A 4.4 kg door on a clean-room dryer turns on two hinge pins, and each pin needs a bearing in its hinge block. The door swings 95° and back for every cassette. It is splashed with deionised water, and no grease is allowed.

Datum: the block's face toward the door. The block is stainless steel, 15 mm thick, with an 8.00 mm hole right through. The door's face is 1.1 mm from the datum and flat to at least 13 mm across round the pin. The hardened pin is 6 mm in diameter, stands out of the door and ends 13 mm inside the block.

Radial load is up to 300 N, mostly from the cylinder that drives the door. The lower bearing also carries the door's weight, 45 N along the pin. Free play on the pin should stay under 0.1 mm. Two per door, 300 a year.

Running dry and wet by turns rules out bronze that needs oil. PEEK runs unlubricated on a hardened pin, takes up little water and is easily turned in these numbers.

The pin is supported over 14 mm, so 300 N gives 300 / (6 × 14) = 3.6 MPa, a light load for PEEK. The body is 8.04 mm across for a press fit in the 8.00 mm hole. I expect pressing to close the bore by 0.04 mm, so it is turned to 6.12 mm and ends near 6.08 mm, which leaves 0.08 mm of play.

A flange 12 mm across and 1 mm thick fills the gap to the door but for 0.1 mm. It carries the door's weight at about 0.5 MPa and keeps steel off steel. The far end tapers to 7.5 mm over the last millimetre to start the bush in its hole. It stops 1 mm short of the block's outer face.

The part in FreeCAD (millimetres):

```python
"""Hinge bush."""

import FreeCAD as App
import Part
from FreeCAD import Vector

BUSH_BORE = 6.12  # pressing in closes it by 0.04


def turn(*profile):
    """Revolves a profile of (diameter, z) about z."""
    points = [Vector(d / 2, 0, z) for d, z in profile]
    face = Part.Face(Part.makePolygon(points + points[:1]))
    return face.revolve(Vector(0, 0, 0), Vector(0, 0, 1), 360)


bush = turn((BUSH_BORE, -1), (12, -1), (12, 0), (8.04, 0), (8.04, 13), (7.5, 14), (BUSH_BORE, 14))

result = bush
Part.show(result)
```
